Seal wanted between a flat 328 × 66 mm cover and the wall of an outdoor robot. It keeps mud and splash water out of a 300 × 38 mm window. Cover and window are concentric, both with 8 mm corners.

The cover is pulled onto eight standoffs, which fix the gap at 2 mm. They are 5.4 mm across and stand at x ±50 and ±150, y ±26 from the window's centre, inside the sealing band. The cover is 2 mm aluminium, screwed at those points only, so the seal mustn't push hard enough to bow it. The seal should stay with the cover when it is taken off for repairs. Temperatures are outdoor ones, up to 35 °C. Yearly need: 200.

Low pressure over a long band calls for foam rather than solid rubber. I use closed-cell EPDM, which doesn't soak up water, with an adhesive back that holds it to the cover.

The sheet is 3 mm thick. In the 2 mm gap it is squeezed by a third, which takes up unevenness in both plates.

It is laser-cut as one closed frame, 14 mm wide, so there is no joint to leak. The standoffs pass through 5.8 mm holes, 0.4 mm over their diameter. On each side of a hole 4.1 mm of foam remains, so the seal is unbroken both inside and outside the screws.

The part in CadQuery (millimetres):

```python
"""Cover gasket. One closed frame, stuck to the cover; the standoffs pass through it."""

import cadquery as cq

PLAY = 0.2
WINDOW_L, WINDOW_H, WINDOW_R = 300, 38, 8  # reaches the motor screws and chains
COVER_LAP = 14
GASKET_T = 3
STANDOFF_D = 5.4  # self-clinching M3 standoffs in the side wall; the cover is screwed hard onto them, which sets the gasket's squeeze
COVER_SCREWS = [(y, side * (WINDOW_H + COVER_LAP) / 2) for side in (-1, 1) for y in (-150, -50, 50, 150)]  # hexagon heads, for a spanner behind the tyres

window = (
    cq.Workplane("XY")
    .rect(WINDOW_L, WINDOW_H)
    .extrude(GASKET_T)
    .edges("|Z")
    .fillet(WINDOW_R)
)

gasket = (
    cq.Workplane("XY")
    .rect(WINDOW_L + 2 * COVER_LAP, WINDOW_H + 2 * COVER_LAP)
    .extrude(GASKET_T)
    .edges("|Z")
    .fillet(WINDOW_R)
    .cut(window)
    .faces(">Z")
    .workplane(origin=(0, 0, GASKET_T))
    .pushPoints(COVER_SCREWS)
    .hole(STANDOFF_D + 2 * PLAY)
)

result = gasket
```
